This bearing support joins a rocking wheel arm to the frame of a delivery robot; there are two per robot, 600 a year. Measured from its foot on a 5 mm steel base plate, which is open to tools only from below, the arm turns 5 degrees each way about a level 10 mm pin 29 mm up; the arm is 32 mm wide over its bushes and reaches 11 mm above the pin, and the pin's shank is 60 mm long between its head and the washer of its nut, and must not turn. A 16 mm round strut with an M6 thread in its end stands centrally above the pin, its lower face 54 mm up, and brings down as much as 450 N, while the wheel pushes fore and aft with up to 130 N.

The load comes down on the centre line, where the arm is, so the block has to straddle the arm: two cheeks under a roof. I mill it from 6061-T6, and the pin's bore goes through both cheeks in one pass so that the halves line up.

The gap is 32.2 mm, 0.2 mm more than the arm over its bushes. The block is 59.6 mm wide, so the nut tightens against the pin's shoulder and does not squeeze the cheeks. An M5 set screw in one cheek stops the pin turning.

The roof starts 46 mm up, 6 mm above the arm, which leaves room for the head of the strut's M6 screw. A 2 mm deep seat centres the strut and leaves 8 mm of roof. With 450 N at mid-gap, 3.6 N m on 228 mm³ gives 16 MPa.

In the foot, two M5 threads and two 4 mm dowel holes lie on opposite diagonals. The dowels fix the position and take the fore and aft push.

CAD program (OpenSCAD, mm):

```openscad
// Pivot block. Straddles an arm. The strut on its roof brings the payload down to the pin, which a set screw keeps from turning in the cheeks.

$fn = 96;
eps = 0.01;

pitch = [[3, 0.5], [4, 0.7], [5, 0.8], [6, 1], [8, 1.25], [10, 1.5]];
tap_drill = [[3, 2.5], [4, 3.3], [5, 4.2], [6, 5], [8, 6.8]];
clear = [[3, 3.4], [4, 4.5], [5, 5.5], [6, 6.6], [8, 9], [10, 10.5]];
run_out = 3;  // pitches drilled beyond a blind thread
lead_in = 0.5;
base_z = 43;
base_t = 5;
base_top = base_z + base_t;
arm_w = 30;
arm_belly = 66;
arm_back = 88;
pivot_z = (arm_belly + arm_back) / 2;
pivot_pin = [10, 60];
pin_float = 0.4;
pin_screw_x = -23;
bush_flange = [18, 1];
pivot_block = [pivot_pin[1] - pin_float, 28, 56];
cheek_gap = arm_w + 2 * bush_flange[1] + 0.2;
roof_z = 46;
strut_seat = 2;
pivot_screws = [[21, 7], [-21, -7]];
pivot_dowels = [[21, -7], [-21, 7]];
pivot_thread = 9;
dowel_d = 4;
dowel_depth = 6;
strut_d = 16;

// A hole up from z = 0, with a drill's point and a 90 degree countersink of diameter sink if asked for.
module bore(d, depth, point = false, sink = 0) {
    rotate_extrude()
        polygon([
            [0, -eps],
            [d / 2, -eps],
            [d / 2, depth],
            [0, depth + (point ? 0.3 * d : 0) + (point ? 0 : 0)]
        ]);
    if (sink > 0)
        translate([0, 0, -eps])
            cylinder(h = sink / 2 + eps, d1 = sink + 2 * eps, d2 = 0);
}

// A blind thread up from z = 0.
module tap(m, depth) {
    bore(m, depth);
    bore(lookup(m, tap_drill), depth + run_out * lookup(m, pitch), point = true);
}

strut_seat_d = strut_d + 0.2;

width = pivot_block[0];
length = pivot_block[1];
height = pivot_block[2];

difference() {
    translate([-width / 2, -length / 2, 0])
        cube(pivot_block);
    translate([-cheek_gap / 2, -length / 2 - eps, -eps])
        cube([cheek_gap, length + 2 * eps, roof_z + eps]);

    // pin and its set screw
    translate([-width / 2, 0, pivot_z - base_top])
        rotate([0, 90, 0])
            bore(pivot_pin[0], width + eps, sink = pivot_pin[0] + 2 * lead_in);
    translate([pin_screw_x, length / 2, pivot_z - base_top])
        rotate([90, 0, 0])
            bore(5, length / 2);

    // strut seat and its screw
    translate([0, 0, height])
        rotate([180, 0, 0]) {
            bore(strut_seat_d, strut_seat);
            bore(lookup(6, clear), height - roof_z + eps);
        }

    // screws and dowels in the feet of the cheeks
    for (p = pivot_screws)
        translate(p)
            tap(5, pivot_thread);
    for (p = pivot_dowels)
        translate(p) {
            bore(dowel_d, dowel_depth);
            bore(dowel_d - 0.2, dowel_depth + 1, point = true);
        }
}
```
